Fifty discs a year are needed to close the moving end of an edge-welded bellows onto the stem that drives a DN500 vacuum gate valve, whose leakage must stay below 5e-9 mbar l/s. With the disc's lower face as datum, it rests on a 40 mm shoulder of the 304L stem, where the stem narrows to 31.95 mm; the bellows hangs from the same face, 96 mm outside and 66 mm inside, with stainless diaphragms 0.15 mm thick that are joined at their rims. Vacuum of 1e-9 mbar lies below the disc and room air above it, and it travels 124 mm each way inside a 104 mm bore, for 10,000 cycles between services; at the top of the travel a fixed bush stands 7 mm above the datum.

Two leak-tight welds decide this part: one to a solid stem, the other to a diaphragm only 0.15 mm thick. The disc is turned from 304L, which matches the stem and, being low in carbon, keeps its corrosion resistance beside a weld.

Welded straight to a 5 mm rim, the diaphragm would burn through before the disc melted. A groove 1.5 mm wide and 1.5 mm deep therefore leaves a lip 0.5 mm thick at the lower face, which heats up with the diaphragm.

The 32 mm bore slips over the stem, and the lower face sits on the shoulder. This sets the disc's height and keeps it square for welding.

At 5 mm thick it stops 2 mm short of the bush. The air presses on it with 0.1 MPa × 6,430 mm² = 643 N. Even with all of that at the rim, 32 mm from the stem, the bending stress at the bore is 6 × 643 × 32 / (π × 32 × 5²) = 49 MPa.

The part in CadQuery (millimetres):

```python
"""Bellows disc."""

import cadquery as cq

DISC_T = 5
LIP_H = 2
LIP_RELIEF = 1.5
LIP_ROOT = 93
BELLOWS_D = 96
STEM_D = 32

disc = cq.Workplane("XY").circle(BELLOWS_D / 2).circle(STEM_D / 2).extrude(DISC_T)

# leaves a thin lip for the last diaphragm
groove = (
    cq.Workplane("XY")
    .workplane(offset=LIP_H - LIP_RELIEF)
    .circle(BELLOWS_D / 2)
    .circle(LIP_ROOT / 2)
    .extrude(LIP_RELIEF)
)

result = disc.cut(groove)
```
